- Carries 30 A, continuously, from a fuse clip to the load wire's terminal in a fused switch. Each switch has three poles; 6,000 a year.
- Datum: the terminal's M5 screw. The fuse clip's M5 screw is 21 mm from it. Both go into brass inserts in a moulded base.
- Seat in the base: a groove 16.4 mm wide and 1 mm deep, from 12 mm before the terminal screw to 9 mm past the clip screw.
- The top face must stand 0.5 mm above the base, where it meets the fuse clip's foot, level with the clip at the fuse's other end.
- At the terminal a clamp presses a 12 or 10 AWG wire, looped round the screw, onto the top face.
- Tightening either screw must not turn the part.
- Indoors, current density below 2 A/mm².

Thirty amps all day through a short link calls for copper, and ETP is the usual grade for it. The seat decides the thickness: 1 mm deep plus 0.5 mm proud gives 1.5 mm.

The width is 16 mm, which leaves 0.2 mm at each side of the groove. When a screw is tightened, the strap's edges meet the groove's sides and it can't turn, so it needs no tab or second screw.

The full section is 24 mm², but the current has to pass the 5.5 mm screw holes. There it is (16 − 5.5) × 1.5 = 15.8 mm², or 30 / 15.8 = 1.9 A/mm², just inside the limit. A strap 1 mm narrower would exceed it.

It is 37 mm long: 21 between the holes and 8 beyond each. The corners have a 1 mm radius.

Being flat, it comes from one stroke of a compound die, which pierces and blanks together. At 6,000 a year that small die pays. Tin keeps the joints to wire and clip from oxidising.

The part in build123d (millimetres):

```python
"""Terminal strap."""

from build123d import *

M5_HOLE = 5.5
COPPER = 1.5
STRAP = 16
TERMINAL_Y = 80
LOAD_CLIP_Y = 101


def patch(x0, x1, y0, y1, r=0, mode=Mode.ADD):
    """A rectangle from edge to edge in the open sketch."""
    with Locations(((x0 + x1) / 2, (y0 + y1) / 2)):
        size = abs(x1 - x0), abs(y1 - y0)
        return RectangleRounded(*size, r, mode=mode) if r else Rectangle(*size, mode=mode)


def holes(d, *places):
    """Through holes in the open part."""
    with Locations(*places):
        Hole(d / 2)


with BuildPart() as strap:
    with BuildSketch():
        patch(-STRAP / 2, STRAP / 2, -8, LOAD_CLIP_Y - TERMINAL_Y + 8, 1)
    extrude(amount=COPPER)
    holes(M5_HOLE, (0, 0), (0, LOAD_CLIP_Y - TERMINAL_Y))

result = strap.part
```
